- Covers the right side of a robot's base, from the nose cover to the rear door. Chairs and feet knock against it.
- Datum: the floor below the middle of the wheel axle; y rearward, z up.
- Base plate: underside at z 44, M4 threads at x 206, y -94 and x 208, y 122.
- Deck posts: M4, tops at z 205, at x 206, y 20 and x 200, y 160.
- Rear door: edge at x 110. Light strip above: underside at z 208.5.
- Upright trim: x 213 to 246, lower end from y -140, z 319 to y -67, z 299. The nose seam runs from its front corner down and forward, 15 degrees off vertical.
- Wheel inside: 165 mm, centre at y 0, z 82.5, outer face at x 222.5.
- Overall half width allowed: 275 mm.
- 3,000 a year.

One shell can run from nose to door and also rise behind the nose seam to meet the upright. A 40 mm radius leads from the upright's back into the side, so there is no ledge where dirt collects.

It is moulded in ABS, 3 mm thick against knocks. The mould opens sideways, and the whole shape leaves it without slides. The four screw holes run vertically, across that direction, so they are drilled in a jig.

Two lugs rest on the deck posts and two tabs reach under the base plate. One hole, at x 206, y 20, is 4.2 mm and locates the shell. The others are 5.2 mm: over 140 mm and 30 °C, ABS grows about 0.4 mm, and the M4 screws leave 0.6 mm.

Three upright ribs stiffen the flank at y -125, -88 and 92, clear of the wheel's ±82.5 mm. The lower edge stays about 40 mm above the floor.

For draft the top slopes 0.6 degrees, up toward the door. At that slope alone it would stand at z 209.0 there, 0.5 mm into the light strip. So behind the rear deck post, from y 190 to 200, it ramps down by 1 mm, inside and out, and stays 3 mm thick. At the door it stands at z 208.0, which leaves 0.5 mm under the strip.

The part in CadQuery (millimetres):

```python
"""Side shell right."""

import math
import cadquery as cq

SEAM = 0.4  # gap between covers
WALL = 3  # base shells
SHELL_HOLE = 5.2  # M4 with room for the shells to grow
DATUM_HOLE = 4.2  # the one close hole that locates a shell


def sin(degrees):
    return math.sin(math.radians(degrees))


def cos(degrees):
    return math.cos(math.radians(degrees))


def tan(degrees):
    return math.tan(math.radians(degrees))


LEAN = 15
LOOP_Y = -235
LOOP = cq.Plane((0, LOOP_Y, 0), (1, 0, 0), (0, -cos(LEAN), sin(LEAN)))
LOOP_SIDE = cq.Plane((0, LOOP_Y, 0), (1, 0, 0), (0, -sin(LEAN), -cos(LEAN)))  # across the loop, looking down it
LOOP_IN = 213
LOOP_OUT = 246
WHITE_N = -9
LOOP_N = -85
LOW_SEAM = 332
HULL = [
    (30, 224, -232, 600, 110, 255, 800, 106),
    (60, 235, -242, 600, 102, 261, 800, 120),
    (90, 244, -247, 600, 80, 265, 800, 132),
    (120, 249, -248, 600, 44, 266, 800, 138),
    (150, 250, -247, 585, 20, 266, 800, 140),
    (180, 249, -244, 545, 14, 265, 800, 140),
    (210, 248, -238, 520, 13, 263, 800, 140),
    (240, 247, -225, 560, 13, 260, 800, 140),
    (270, 246, -207, 680, 13, 257, 800, 140),
    (300, 246, -187, 950, 13, 254, 800, 140),
    (330, 246, -169, 1400, 13, 251, 800, 140),
]
SKIRT_Z = 40
SIDE_Z = 208
FLARE_R = 40  # from the upright's back into the base
STRIP_DIP = (190, 200, 1)  # from this y to that, the top drops by so much, to pass under the light strip
DOOR_HALF = 110  # battery door
SIDE_POSTS = [(206, 20), (200, 160)]
SKIRT_TABS = [(206, -94), (208, 122)]
SIDE_RIBS = (-125, -88, 92)  # y


def block(x=(-600, 600), y=(-600, 1600), z=(-600, 1600)):
    return cq.Solid.makeBox(x[1] - x[0], y[1] - y[0], z[1] - z[0], cq.Vector(x[0], y[0], z[0]))


def prism(points, plane, start, end):
    """A polygon of that plane, drawn out along its normal."""
    return cq.Workplane(plane).workplane(offset=start).polyline(points).close().extrude(end - start)


def rounded(workplane, points):
    """A closed outline through (x, y) or (x, y, corner radius)."""
    corners = []
    for before, here, after in zip(points[-1:] + points[:-1], points, points[1:] + points[:1]):
        p = cq.Vector(*here[:2])
        if len(here) == 2:
            corners.append([p])
            continue
        a, b = ((cq.Vector(*q[:2]) - p).normalized() for q in (before, after))
        r, half = here[2], math.degrees(a.getAngle(b)) / 2
        corners.append([p + a * (r / tan(half)), p + (a + b).normalized() * (r / sin(half) - r), p + b * (r / tan(half))])
    outline = workplane.moveTo(corners[0][0].x, corners[0][0].y)
    for k, corner in enumerate(corners):
        if k:
            outline = outline.lineTo(corner[0].x, corner[0].y)
        if len(corner) > 1:
            outline = outline.threePointArc(corner[1], corner[2])
    return outline.close()


def plan(z, half, nose, nose_bow, nose_r, tail, tail_bow, tail_r, inset=0):
    """Straight sides, a bowed nose and tail, and round corners between them."""
    ends = []
    for way, y, bow, r in ((-1, nose, nose_bow, nose_r), (1, tail, tail_bow, tail_r)):
        turn = math.degrees(math.asin((half - r) / (bow - r)))
        centre_y = y - way * (bow - (bow - r) * cos(turn))
        corner = [(way * (half - r + (r - inset) * sin(a)), centre_y + way * (r - inset) * cos(a)) for a in (90, 45 + turn / 2, turn)]
        ends.append(corner + [(0, y - way * inset)] + [(-p[0], p[1]) for p in reversed(corner)])
    a, b = ends
    return (
        cq.Workplane("XY", origin=(0, 0, z))
        .moveTo(*a[0])
        .threePointArc(a[1], a[2])
        .threePointArc(a[3], a[4])
        .threePointArc(a[5], a[6])
        .lineTo(*b[0])
        .threePointArc(b[1], b[2])
        .threePointArc(b[3], b[4])
        .threePointArc(b[5], b[6])
        .close()
        .val()
    )


def hull(inset=0):
    """The outer body of the base, or the room that lies so far inside it."""
    return cq.Solid.makeLoft([plan(*section, inset=inset) for section in HULL])


def flare(grow=0):
    """What lies behind the right upright and above the base's white side."""
    def outline(x, forward):
        z = SIDE_Z - grow + (203 - x) * tan(0.6)
        y = lambda height: LOOP_Y + height * tan(LEAN) - (LOOP_N + grow + forward) / cos(LEAN)
        y0, y1, drop = STRIP_DIP
        points = [(y(z), z, FLARE_R + grow), (y0, z), (y1, z - drop), (400, z - drop), (400, 400), (y(400), 400)]
        return rounded(cq.Workplane("YZ", origin=(x, 0, 0)), points).val()

    r, start = 23 - grow, LOOP_OUT - 20
    corner = [outline(start + r * sin(a), r * (1 - cos(a))) for a in (2, 18, 34, 50, 66, 80)]
    return [cq.Solid.makeLoft([outline(90, -2), corner[0]]), cq.Solid.makeLoft(corner)]


def tab(x, y, z, length=40):
    """A screw tab round (x, y) that runs outward, along x, into a shell's wall."""
    return (
        cq.Workplane("YZ", origin=(x - 7, y, z + WALL / 2))
        .rect(2 * 6.5, WALL - 2 * 11 * tan(0.55))
        .workplane(offset=length + 7)
        .rect(2 * 12, WALL + 2 * (length - 4) * tan(0.55))
        .loft(ruled=True)
        .val()
    )


def rib(at, way, along, length, height):
    """A rib whose free edge lies about at, and which grows from there along way into a shell's wall."""
    return (
        cq.Workplane(cq.Plane(at, along, way))
        .rect(length, 1.3)
        .workplane(offset=height)
        .rect(length + 2 * height * tan(1), 1.3 + 2 * height * tan(0.55))
        .loft(ruled=True)
        .val()
    )


def drill(points, z, d):
    return cq.Workplane("XY", origin=(0, 0, z)).pushPoints(points).circle(d / 2).extrude(WALL + 1, both=True)


def make_side_shell_right():
    """The right side; the mould opens along x."""
    skin = hull().intersect(block((DOOR_HALF - 8, 300), z=(SKIRT_Z - 4, 326))).cut(*flare())
    room = hull(WALL).intersect(block((DOOR_HALF - 12, 300))).cut(*flare(WALL))
    room = room.cut(*[tab(x, y, SKIRT_Z + 1) for x, y in SKIRT_TABS], *[rib((230, y, 106), (1, 0, 0), (0, 0, 1), 80, 25) for y in SIDE_RIBS])
    (x0, y0), (x1, y1) = SIDE_POSTS
    edge = [(LOOP_IN, -200), (LOOP_IN, y0 - 16), (x0 - 8, y0 - 9, 4), (x0 - 8, y0 + 9, 4), (228, y0 + 26), (228, y1 - 30), (x1 - 8, y1 - 9, 4), (x1 - 8, y1 + 32, 30), (150, 232, 60), (60, 246), (60, -200)]
    mouth = rounded(cq.Workplane("XY", origin=(0, 0, SIDE_Z - 8)), edge).extrude(150)
    below = prism([(0, -100), (300, -100), (300, SKIRT_Z - 1.4), (0, SKIRT_Z + 1.8)], "XZ", -400, 400)
    above = prism([(x, LOW_SEAM - SEAM / 2 + (x - LOOP_OUT) * tan(0.6)) for x in (0, 300)] + [(300, 500), (0, 500)], LOOP, -120, 100)
    front = prism([(0, WHITE_N - 2.5), (300, WHITE_N + 0.6), (300, 200), (0, 200)], LOOP_SIDE, -500, 100)
    return (
        cq.Workplane(obj=skin)
        .cut(cq.Workplane(obj=room))
        .cut(mouth)
        .cut(below)
        .cut(above)
        .cut(front)
        .cut(block((0, DOOR_HALF + SEAM)))
        .cut(drill(SIDE_POSTS[:1], SIDE_Z, DATUM_HOLE))  # the first hole locates the shell
        .cut(drill(SIDE_POSTS[1:], SIDE_Z, SHELL_HOLE))
        .cut(drill(SKIRT_TABS, SKIRT_Z + 1, SHELL_HOLE))
    )


result = make_side_shell_right()
```
